This 2,630 mm long bed of a linear axis bolts to a flat frame with M8 screws from below, in two rows of 13 at 200 mm, 204 mm apart, and two 8 mm dowels on its centreline; 300 are needed a year. Measured from the mounting face and centreline, it carries two 23 mm wide rails with their feet at height 57, 99 mm out, each on 44 M6 screws at 60 mm, and a 24 mm square rack with its underside at height 25, its back 82 mm out and 20 M6 screws at 125 mm, 74 mm out. End plates pull on M5 screws at (±128, 90.5) and (±121.5, 17.5) with up to 12.7 kN in a crash, switch nuts slide along either side at height 27.5, four M8 eye bolts lift the axis, and the carriage passes 102.5 mm up over the outer edges.

The section is the same from end to end, so I extrude it in 6063-T6 and then machine seats and holes; 300 a year carry the die. Hollow cells with 6 mm skins save mass, and metal stays where threads go. A 14 mm slab under each rail holds 12 mm of M6 thread, and a solid 14 mm web stands under the rack's screws. The eye bolts enter a 16 mm web.

A 3 mm shoulder locates each rail and a 7 mm one the rack. Underneath, two pads stand 1 mm proud, so the base rests on them and not on its middle. Side walls 10 mm thick rise to 100 mm and shield the guide blocks, 2.5 mm below the carriage. The end plates' screw ports are part of the section. Each is open by a slit, which weakens the thread, so the M5 runs 24 mm deep.

CAD program (build123d, mm):

```python
"""Base."""

from build123d import *

PITCH = {3: 0.5, 4: 0.7, 5: 0.8, 6: 1, 8: 1.25}
EDGE = 0.5  # broken edges and lead-ins
BASE_L, BASE_W, BASE_H = 2630, 270, 100
SIDE_Y = BASE_W / 2
WALL_T, WALL_SLOPE, WALL_R, WALL_ROOT_R = 10, 6.5, 7, 2
WALL_Y = SIDE_Y - WALL_T
PAD_IN_Y, PAD_OUT_Y, PAD_H = 39.5, 128, 1
FOOT_H, FOOT_CHAMFER = 11, 2
BAND_Z, BAND_H, BAND_DEPTH = 51, 17, 1
TSLOT_Z, TSLOT_MOUTH, TSLOT_LIP, TSLOT_W, TSLOT_DEPTH, TSLOT_R = 27.5, 5, 2, 8.5, 7.5, 0.8
FLOOR_Z = 24
LEDGE_Y, LEDGE_Z, RAIL_SEAT_Z = 87, 60, 57
RACK_SEAT_Y, RACK_SEAT_Z, SHOULDER_Y, SHOULDER_Z, SHOULDER_R = 59, 25, 82, 32, 3
UPPER_PORT, LOWER_PORT = (128, 90.5), (121.5, 17.5)  # y, z of the M5 screw ports
PORTS = [(side * y, z) for y, z in (UPPER_PORT, LOWER_PORT) for side in (-1, 1)]
PORT_D, PORT_SLIT = 4.2, 3
PORT_TAP = 24  # long, since the slit weakens the thread
SKIN, SLAB, CELL_R = 6, 14, 2  # plain and tapped walls round the cells
FLOOR_CELLS = [(7, 29), (45, 67)]  # from y to y
SIDE_CELL_Y, PORT_BOSS_R = 81, 6.5
BASE_DOWEL_X, DOWEL_D = 1225, 8
MOUNT_Y, MOUNT_PITCH, MOUNT_N = 102, 200, 13  # M8 from below, for the frame
LIFT_X, LIFT_Y, LIFT_TAP = 1270, 37, 15  # M8 from above, for four DIN 580 eye bolts
RAIL_Y = 99
RAIL_W = 23
RAIL_PITCH = 60
RAIL_HOLES = 44
RACK_L = 2500
RACK_HOLES = 20
RACK_HOLE_BACK = 8
RACK_TAP = 15
RACK_PITCH = RACK_L / RACK_HOLES
UP = (Align.CENTER, Align.CENTER, Align.MIN)
DOWN = (Align.CENTER, Align.CENTER, Align.MAX)


def row(pitch, count, middle=0):
    """Evenly spaced places about a middle."""
    return [middle + (i - (count - 1) / 2) * pitch for i in range(count)]


def tap_drill(d, depth):
    """Radius and depth of the core hole under a blind thread."""
    return (d - PITCH[d]) / 2, depth + 3 * PITCH[d]


def corners(sketch, *points):
    """The sketch's corners at these points."""
    return [sketch.vertices().sort_by_distance((*p, 0))[0] for p in points]


RAIL_YS = row(2 * RAIL_Y, 2)
RAIL_SCREWS = [(x, y) for y in RAIL_YS for x in row(RAIL_PITCH, RAIL_HOLES)]
RACK_SCREWS = [(x, SHOULDER_Y - RACK_HOLE_BACK) for x in row(RACK_PITCH, RACK_HOLES)]
LIFT_HOLES = [(x, y) for x in row(2 * LIFT_X, 2) for y in row(2 * LIFT_Y, 2)]
MOUNT_HOLES = [(x, y) for y in row(2 * MOUNT_Y, 2) for x in row(MOUNT_PITCH, MOUNT_N)]


def base_section():
    """The extruded section, y across and z up."""
    rail_shoulder = RAIL_Y + RAIL_W / 2
    with BuildSketch() as section:
        Polygon(
            (0, PAD_H), (PAD_IN_Y, PAD_H), (PAD_IN_Y, 0), (PAD_OUT_Y, 0), (PAD_OUT_Y, FOOT_H),
            (SIDE_Y - FOOT_CHAMFER, FOOT_H), (SIDE_Y, FOOT_H + FOOT_CHAMFER),
            (SIDE_Y, BAND_Z - BAND_H / 2), (SIDE_Y - BAND_DEPTH, BAND_Z - BAND_H / 2 + BAND_DEPTH),
            (SIDE_Y - BAND_DEPTH, BAND_Z + BAND_H / 2 - BAND_DEPTH), (SIDE_Y, BAND_Z + BAND_H / 2),
            (SIDE_Y, BASE_H - WALL_SLOPE), (SIDE_Y - WALL_SLOPE, BASE_H), (WALL_Y, BASE_H), (WALL_Y, LEDGE_Z),
            (rail_shoulder, LEDGE_Z), (rail_shoulder, RAIL_SEAT_Z), (LEDGE_Y, RAIL_SEAT_Z), (LEDGE_Y, SHOULDER_Z),
            (SHOULDER_Y, SHOULDER_Z), (SHOULDER_Y, RACK_SEAT_Z), (RACK_SEAT_Y, RACK_SEAT_Z),
            (RACK_SEAT_Y, FLOOR_Z), (0, FLOOR_Z), align=None)
        fillet(corners(section, (SIDE_Y, BASE_H - WALL_SLOPE)), WALL_R)
        fillet(corners(section, (WALL_Y, LEDGE_Z)), WALL_ROOT_R)
        fillet(corners(section, (LEDGE_Y, SHOULDER_Z)), SHOULDER_R)
        chamfer(corners(section, (SHOULDER_Y, SHOULDER_Z)), 2 * EDGE)
        # T-slot for the switches
        with Locations((SIDE_Y - (TSLOT_LIP + TSLOT_DEPTH) / 2, TSLOT_Z)):
            RectangleRounded(TSLOT_DEPTH - TSLOT_LIP, TSLOT_W, TSLOT_R, mode=Mode.SUBTRACT)
        with Locations((SIDE_Y, TSLOT_Z)):
            Rectangle(TSLOT_DEPTH, TSLOT_MOUTH, mode=Mode.SUBTRACT)
        # Cells in the floor and under the rail
        for y0, y1 in FLOOR_CELLS:
            with Locations(((y0 + y1) / 2, (PAD_H + FLOOR_Z) / 2)):
                RectangleRounded(y1 - y0, FLOOR_Z - PAD_H - 2 * SKIN, CELL_R, mode=Mode.SUBTRACT)
        with BuildSketch(mode=Mode.SUBTRACT) as cell:
            boss_y, slot_y = LOWER_PORT[0] - PORT_BOSS_R, SIDE_Y - TSLOT_DEPTH - SKIN
            inner_y, knee_z, roof_z = LEDGE_Y + SKIN, RACK_SEAT_Z - SKIN, RAIL_SEAT_Z - SLAB
            Polygon(
                (SIDE_CELL_Y, SLAB), (boss_y, SLAB), (boss_y, knee_z + 1), (slot_y, knee_z + 1 + slot_y - boss_y),
                (slot_y, roof_z - SKIN - 1), (slot_y + SKIN, roof_z - 1), (slot_y + SKIN, LEDGE_Z - SKIN),
                (boss_y, LEDGE_Z - SKIN), (rail_shoulder - SKIN / 2, roof_z), (inner_y, roof_z),
                (inner_y, knee_z + SKIN), (LEDGE_Y, knee_z), (SIDE_CELL_Y, knee_z), align=None)
            fillet(cell.vertices(), CELL_R)
        # Screw ports, each open by a slit
        for port, angle in ((UPPER_PORT, 180), (LOWER_PORT, 135)):
            with Locations(Location(port, angle)):
                Circle(PORT_D / 2, mode=Mode.SUBTRACT)
                Rectangle(WALL_T, PORT_SLIT, align=(Align.MIN, Align.CENTER), mode=Mode.SUBTRACT)
        mirror(about=Plane.YZ)
    return section.sketch


section = Plane.YZ * base_section()
with BuildPart() as base:
    extrude(section, BASE_L / 2, both=True)
    # M6 for rails and rack, M8 for the machine's frame
    with Locations(*[(x, y, RAIL_SEAT_Z) for x, y in RAIL_SCREWS]):
        Cylinder(6 / 2, SLAB, align=DOWN, mode=Mode.SUBTRACT)
    with Locations(*[(x, y, RACK_SEAT_Z) for x, y in RACK_SCREWS]):
        Cylinder(6 / 2, RACK_TAP, align=DOWN, mode=Mode.SUBTRACT)
        Cylinder(*tap_drill(6, RACK_TAP), align=DOWN, mode=Mode.SUBTRACT)
    with Locations(*MOUNT_HOLES):
        Cylinder(8 / 2, SLAB, align=UP, mode=Mode.SUBTRACT)
    # Reamed dowel holes through the middle web
    with GridLocations(2 * BASE_DOWEL_X, 0, 2, 1):
        Cylinder(DOWEL_D / 2, FLOOR_Z, align=UP, mode=Mode.SUBTRACT)
    # M8 for eye bolts, in the webs of the floor
    with Locations(*[(x, y, FLOOR_Z) for x, y in LIFT_HOLES]):
        Cylinder(8 / 2, LIFT_TAP, align=DOWN, mode=Mode.SUBTRACT)
        Cylinder(*tap_drill(8, LIFT_TAP), align=DOWN, mode=Mode.SUBTRACT)
    # M5 in both ends of the ports
    with Locations(*[(x, y, z) for x in row(BASE_L - PORT_TAP, 2) for y, z in PORTS]):
        Cylinder(5 / 2, PORT_TAP, rotation=(0, 90, 0), mode=Mode.SUBTRACT)

result = base.part
```
